We need the piston of a 1000 µL air-displacement pipette, 100,000 a year. It must sweep 1012 µL in 15 mm, within 0.2%, then 3 mm more. The dial can also raise it by 0.5 mm. Keep the trapped air small.

Heights count from the underside of the fixed seal, a greased 9 x 1.5 mm O-ring, with the piston at rest.

- Spindle: pushes down from 35 mm. It ends in a flat face with a pilot 5 mm across and 5 mm long.
- Bush above the seal: 9.5 mm bore.
- Cylinder below the seal: at least 9.6 mm wide, ending at -23 mm.
- Return spring: 5 mm outside, 4 mm inside, standing on a ledge at -68 mm. It must be 64 mm long at rest and lifts the piston. Its bore is 5.4 to 6.1 mm up to -27 mm.
- Air passage under the ledge: 3.9 mm at the ledge, wider below. It must stay open.

At full travel the spring gives 7 N, and seal drag is an estimated 1.4 N.

The swept volume fixes the diameter: 1012/15 = 67.5 mm², so 9.27 mm. An error of 0.01 mm is 0.2% of volume, closer than moulding alone holds. The piston is therefore injection moulded in POM with stock on the sealing band, which is then turned.

Its lower end is 4 mm below the seal at rest, which gives the spring its 64 mm. Over all travel the O-ring touches the piston from 3.5 to 23.5 mm above that end. The full diameter runs from 1.2 to 25 mm, and an 8.8 mm neck above it needs no turning. A tapered lead spreads the O-ring on entry.

A 60 mm tail goes down inside the spring. It keeps the coil straight where the cylinder is far wider than the spring, and fills space that would otherwise hold air. It tapers from 3.7 to about 2.7 mm, so air can still pass around it in the 3.9 mm passage.

The body is hollow from above, with walls of about 2 mm for even cooling. The hollow takes the pilot, and a 2.5 mm floor closes it against the air side.

CAD program (build123d, mm):

```python
"""Piston. Heights count from the lower end of its body, where the tail begins: 4 mm below the seal's underside at rest."""

from math import radians, tan
from build123d import *

DRAFT = 0.5  # degrees per side
SLOPE = tan(radians(DRAFT))
PISTON_D = 9.27
PISTON_L, PISTON_BAND, PISTON_NECK_D, PISTON_LEAD, TAIL_D, TAIL_L = 39, 25, 8.8, 1.2, 3.7, 60
PILOT_D = 5
END_CHAMFER = 0.6


def revolved(*points):
    """A round body about Z from its (radius, height) corners."""
    with BuildPart() as body:
        with BuildSketch(Plane.XZ):
            Polygon(*points, align=None)
        revolve(axis=Axis.Z)
    return body.part


def pin(d, wide, narrow, x=0):
    """A drafted peg or cored hole, d across at height wide."""
    return Pos(x, 0) * revolved((0, wide), (d / 2, wide), (d / 2 - SLOPE * abs(narrow - wide), narrow), (0, narrow))


def corner(builder, d, height):
    """The round edge of that diameter at that height."""
    return min(builder.edges().filter_by(GeomType.CIRCLE), key=lambda edge: abs(edge.radius - d / 2) + abs(edge.arc_center.Z - height))


r = PISTON_D / 2
with BuildPart() as piston:
    add(revolved((0, 0), (r - 0.5, 0), (r, PISTON_LEAD), (r, PISTON_BAND), (0, PISTON_BAND)))
    add(pin(PISTON_NECK_D, PISTON_BAND, PISTON_L))
    add(pin(TAIL_D, 0, -TAIL_L))
    chamfer([corner(piston, TAIL_D, -TAIL_L), corner(piston, PISTON_NECK_D, PISTON_L)], END_CHAMFER)
    add(pin(PILOT_D + 0.3, PISTON_L, 2.5), mode=Mode.SUBTRACT)

result = piston.part
```
